A router's sheet-metal hood has two rows of vents in its front, and chips get in through them. I want a screen to go behind each row, 80 a year.

Take the middle of a row as datum. It has four slots, each 58 mm wide and 9 mm high, at 80 mm pitch. The hood has clear holes for two M6 screws, 90 mm either side of the middle and 40 mm off the row. They are below the lower row and above the upper one, and the same part should fit both. The flat inside the hood is 322 mm wide. Stop chips larger than 5 mm, and keep at least a fifth of the slots' area open, as a fan draws air through them.

It only has to stop chips and lie flat, so it is a plain 1.5 mm sheet of DC01, laser-cut, with no bends.

Behind each slot is one row of seven 5 mm holes at 8 mm pitch. They span 53 of the slot's 58 mm, and a 9 mm slot has no height for a second row. The 28 holes open 550 mm² of the slots' 2088 mm², or 26 percent. That is above the fifth asked for, though it still costs most of the flow through these vents.

The sheet is 310 x 66 mm with 8 mm corners. It reaches 13 mm past the row's middle on one side and 53 mm on the other, to take in the two 6.6 mm screw holes. As it is symmetrical left to right, a half turn moves the screws from below the row to above it.

The model, in build123d:

```python
"""Vent screen. Lies behind a row of the front's vents; origin in the middle of the row."""

from build123d import *

UP = (0, 0, 1)
RIGHT = (1, 0, 0)
BACK = (0, 1, 0)
SKIN = 1.5
CLEAR = {4: 4.5, 5: 5.5, 6: 6.6, 8: 9, 10: 11}
SHEET_CORNER = 8
SCREEN, SCREEN_SCREWS, SCREEN_HOLE, SCREEN_PITCH = (310, 66), [(90, 40), (-90, 40)], 5, 8
LOUVRE = (58, 9)
LOUVRE_PITCH = 80


def frame(origin, z=UP, x=None):
    """A place whose z axis points along z, and whose x axis points along x."""
    return Location(Plane(origin, x_dir=x or (BACK if abs(z[0]) == 1 else RIGHT), z_dir=z))


def holes(points, d, depth=None, face=UP):
    with Locations(*[frame(p, face) for p in points]):
        Hole(d / 2, depth)


with BuildPart() as screen:
    with BuildSketch():
        with Locations((0, SCREEN_SCREWS[0][1] / 2)):
            RectangleRounded(*SCREEN, SHEET_CORNER)
        with GridLocations(LOUVRE_PITCH, 0, 4, 1):  # perforation
            with GridLocations(SCREEN_PITCH, 0, LOUVRE[0] // SCREEN_PITCH, 1):
                Circle(SCREEN_HOLE / 2, mode=Mode.SUBTRACT)
    extrude(amount=SKIN)
    holes(SCREEN_SCREWS, CLEAR[6])

result = screen.part
```
